The top panel of a gel tank's lid; the user watches the dye through it. 400 a year.

The tank below is 254 x 110 mm. Acrylic side panels, 4 mm thick, are bonded under the long edges. A ledge inside the top of each, 8 mm high, makes it 8 mm thick there and rests on the tank's ends when the lid is shut. Below the ledges the side panels must stand at least 1.5 mm clear of the tank. End panels are bonded against the short edges and need at least 2.5 mm, so that gas can leave.

From the centre, 6 mm guide pegs rise through the panel at 119.5 mm to each end. In line with them, 40 mm to the rear, two acrylic collars with 14 mm spigots are bonded in to carry the electrical sockets. The tank can be 25 K warmer than the lid, and the lid must still slide. Pressing it on or pulling it off takes up to 25 N. There is moisture inside, and it is wiped with detergent.

Clear acrylic lets the dye be seen and cements to the panels and collars. The panel is 260 x 122 mm. That leaves 3 mm between the tank and each end panel, and 2 mm between the tank and each side panel below its ledge.

It is routed from 4 mm sheet, and the edges that show are polished while the cemented ones stay as cut. With 25 N pressed at the middle of the 106 mm span between the ledges, and about 120 mm of length sharing the load, the stress is 663 / 320 = 2.1 MPa.

The peg holes are 6.6 mm. A tank 25 K warmer grows 239 x 0.00007 x 25 = 0.42 mm between its pegs, and the two holes together allow 0.6 mm, so the lid does not jam. The collar holes are 14.1 mm, a close fit that locates the spigots while the cement sets.

The model, in OpenSCAD:

```openscad
// Lid top.

$fn = 96;

tank_l = 224; // between the blocks that close its ends
block_t = 15; // each end block
peg_x = (tank_l + block_t) / 2; // pegs and sockets stand on the end blocks' centre lines
post_y = 40;
pegs = [[-peg_x, 0], [peg_x, 0]];
posts = [[-peg_x, post_y], [peg_x, post_y]];
peg_hole = 6.6;
lid_l = 260;
lid_w = 122;
lid_t = 4;
collar_hole = 14.1;
eps = 0.01;

module holes(places, d) {
    for (p = places)
        translate([p[0], p[1], -eps])
            cylinder(d = d, h = lid_t + 2 * eps);
}

difference() {
    translate([-lid_l / 2, -lid_w / 2, 0])
        cube([lid_l, lid_w, lid_t]);
    holes(pegs, peg_hole);
    holes(posts, collar_hole);
}
```
